- Stiffens a robot's thin side shell and fixes it to the frame inside.
- Datum: the robot's upright axis, at the height of the rails' middle; x toward the shell, y back.
- Shell: 3 mm ABS. Outside |x/236|^2.2 + |y/226|^2.2 = 1 in front; behind, 236 replaces 226 and 2.15 replaces 2.2. It narrows upward and ends at x = 152, where front and back stay open for tools. Inside are seats for 3 x 8 mm dowels at y = ±60, 1 mm of each dowel in the shell.
- Frame: rails with outer faces at y = ±100 and M5 slot nuts at x = 132. Posts and screw heads reach x = 204.
- The shell needs 1 mm of adjustment to set its seams.
- Load: a 170 N push from the side at this height; a harder one tips the robot.
- 600 a year, half for the left shell, which is a mirror image.

Bonded to an ABS shell, the rib should be ABS too: the same glue holds both, and they expand alike. It is a flat shape, so it is routed from 12 mm sheet and drilled.

Its outer edge follows the shell's inside from front to back. The edge is cut upright, to the tightest section within the rib's thickness, so turned over the same piece fits the left shell. Glue fills the wedge that remains. Two blind holes take the dowels, which place it while the glue sets.

The inner edge lies at x = 206, clear of the screw heads. Two arms, 6 mm thick, reach in to x = 122 and lie on the rails, where the open front and back show their screws. Holes of 7 mm give an M5 screw 1 mm each way. A 170 N push in the middle bends the rib between its arms with 170 × 206 / 4 / (12 × 26² / 6) = 6.5 MPa, which is little for ABS.

CAD program (FreeCAD, mm):

```python
"""Lower rib. Here z = 0 is the floor; the brief's datum, the height of the rails' middle, lies at z = 600."""

import math
import FreeCAD as App
import Part
from FreeCAD import Vector

WALL = 3
GLUE = 0.2
SKIN = [
    (70, 276, 318, 318, 2, 4.8, 2, 4.8),
    (101, 274, 315, 315, 2, 4.7, 2, 4.7),
    (125, 271, 310, 310, 2, 4.3, 2, 4.3),
    (172, 265, 292, 292, 2, 3.4, 2, 3.4),
    (230, 260, 270, 270, 2, 2.65, 2, 2.65),
    (290, 256, 258, 258, 2, 2.15, 2, 2.15),
    (330, 254, 254, 254, 2, 2, 2, 2),
    (350, 253, 253, 253, 2, 2, 2, 2),
    (470, 247, 247, 247, 2, 2, 2, 2),
    (480, 246.5, 246, 246.5, 2, 2, 2, 2),
    (535, 242, 234, 241, 2.1, 2.1, 2.05, 2.05),
    (600, 236, 226, 236, 2.2, 2.2, 2.15, 2.15),
    (750, 227, 218, 230, 2.65, 2.65, 2.5, 2.5),
    (900, 225, 214, 230, 4, 4, 3, 3),
    (1100, 225, 213, 234, 5.3, 5.3, 3.3, 3.3),
]
PROFILE = 20
TOWER_Y = 90
CROSS_RAIL_Z = (600, 970)
RAIL_FACE = TOWER_Y + PROFILE / 2
RIB_T, RIB_X, RIB_HALF, RIB_INSIDE, RIB_R = 12, 158, (168, 190), 206, 4
RIB_ARM_X, RIB_ARM_T, RIB_SCREW_X, RIB_HOLE, RIB_CLEAR = (122, 144), 6, 132, 7, 1  # the wide holes let a shell be set to its seams
RIB_PIN_D = 3
RIB_PIN_L = 8
RIB_PIN_Y = 60
RIB_PIN_PLAY = 0.2


def sin(angle):
    return math.sin(math.radians(angle))


def cos(angle):
    return math.cos(math.radians(angle))


def tan(angle):
    return math.tan(math.radians(angle))


def skin_row(z):
    """The section at height z, on curves through the rows that never overshoot them."""
    last = len(SKIN) - 2
    k = max(i for i in range(last + 1) if SKIN[i][0] <= z or i == 0)
    rate = lambda i: [(v - u) / (SKIN[i + 1][0] - SKIN[i][0]) for u, v in zip(SKIN[i], SKIN[i + 1])]
    slope = lambda i: [2 * p * q / (p + q) if p * q > 0 else 0 for p, q in zip(rate(max(i - 1, 0)), rate(min(i, last)))]
    h = SKIN[k + 1][0] - SKIN[k][0]
    t = (z - SKIN[k][0]) / h
    return [(1 + 2 * t) * (1 - t) ** 2 * a + t * (1 - t) ** 2 * h * p + t * t * (3 - 2 * t) * b + t * t * (t - 1) * h * q
            for a, b, p, q in zip(SKIN[k], SKIN[k + 1], slope(k), slope(k + 1))][1:]


def outline_point(row, angle, inset=0):
    """The point of a rounded-square outline at that angle from +x, set back square to the outline."""
    half, front, back, *fullness = row
    depth, (p, q) = (back, fullness[2:]) if sin(angle) > 0 else (front, fullness[:2])
    r = half
    for _ in range(12):
        u, v = abs(r * cos(angle) / half) ** p, abs(r * sin(angle) / depth) ** q
        r -= r * (u + v - 1) / (p * u + q * v)
    point = Vector(r * cos(angle), r * sin(angle), 0)
    if inset:
        along = (outline_point(row, angle + 0.1) - outline_point(row, angle - 0.1)).normalize()
        point = point + Vector(-along.y, along.x, 0) * inset
    return point


def skin_point(angle, z, depth=0):
    """The point of the skin there, or the one that lies that deep under it."""
    at = lambda a, h: outline_point(skin_row(h), a) + Vector(0, 0, h)
    level = (at(angle + 0.1, z) - at(angle - 0.1, z)).normalize()
    out = level.cross(at(angle, z + 0.5) - at(angle, z - 0.5)).normalize()
    return at(angle, z) - out * depth


def closed_curve(point, z):
    points = [point(90 + 5 * k) for k in range(72)]
    curve = Part.BSplineCurve()
    curve.interpolate(Points=[Vector(p.x, p.y, z) for p in points], PeriodicFlag=True, Parameters=list(range(73)))
    return Part.Wire([curve.toShape()])


def upright_skin(z, depth, lip=0):
    """An upright prism of all that lies deeper than depth at height z, and so far above and below it. What is cut from it suits both sides, turned over."""
    def point(angle):
        at = outline_point(skin_row(z), angle)
        inward = outline_point(skin_row(z), angle, 1) - at
        return at + inward * (depth + max((outline_point(skin_row(z + rise), angle) - at).dot(inward) for rise in (-lip, 0, lip)))

    return Part.Face(closed_curve(point, z - 60)).extrude(Vector(0, 0, 120))


def blind(d, depth):
    """The room of a drilled hole, from z = 0 up."""
    bore = Part.makeCylinder(d / 2, depth + 2, Vector(0, 0, -2))
    return bore.fuse(Part.makeCone(d / 2, 0, d / 2 / tan(59), Vector(0, 0, depth)))


def shell_inside(y, z, depth=WALL):
    """x of the right shell's inner face, or of what lies so deep under its outside."""
    angle = 0
    for _ in range(4):
        point = skin_point(angle, z, depth)
        angle += math.degrees((y - point.y) / point.x)
    return point.x


def rib_pins(z):
    """Where a rib's dowels enter the right shell's inside; each placement's z looks inward."""
    inward = App.Rotation(Vector(0, 1, 0), -90)
    return [App.Placement(Vector(shell_inside(y, z), y, z), inward) for y in (-RIB_PIN_Y, RIB_PIN_Y)]


z = CROSS_RAIL_Z[0]
half = RIB_HALF[0]

(tip, pad), clear, outer = RIB_ARM_X, RAIL_FACE + RIB_CLEAR, RAIL_FACE + RIB_ARM_T
side = [(RIB_INSIDE, clear), (pad + 6, clear), (pad, RAIL_FACE), (tip + 2, RAIL_FACE), (tip, RAIL_FACE + 2), (tip, outer), (RIB_X, outer), (RIB_X, half), (300, half)]
plan = [Vector(x, y, z - RIB_T / 2) for x, y in [(x, -y) for x, y in side] + side[::-1]]
rib = Part.Face(Part.makePolygon(plan + plan[:1])).extrude(Vector(0, 0, RIB_T))
corners = [e for e in rib.Edges
           if e.BoundBox.ZLength > RIB_T / 2 and e.CenterOfMass.x > RIB_X - 1 and abs(e.CenterOfMass.y) < outer + 1]
rib = rib.makeFillet(RIB_R, corners)
rib = rib.common(upright_skin(z, WALL + GLUE / 2, RIB_T / 2))
rib = rib.cut(Part.makeCylinder(RIB_HOLE / 2, 2 * outer, Vector(RIB_SCREW_X, -outer, z), Vector(0, 1, 0)))
for pin in rib_pins(z):
    rib = rib.cut(blind(RIB_PIN_D + RIB_PIN_PLAY, RIB_PIN_L - 1).transformed(pin.toMatrix()))

result = rib
Part.show(result)
```
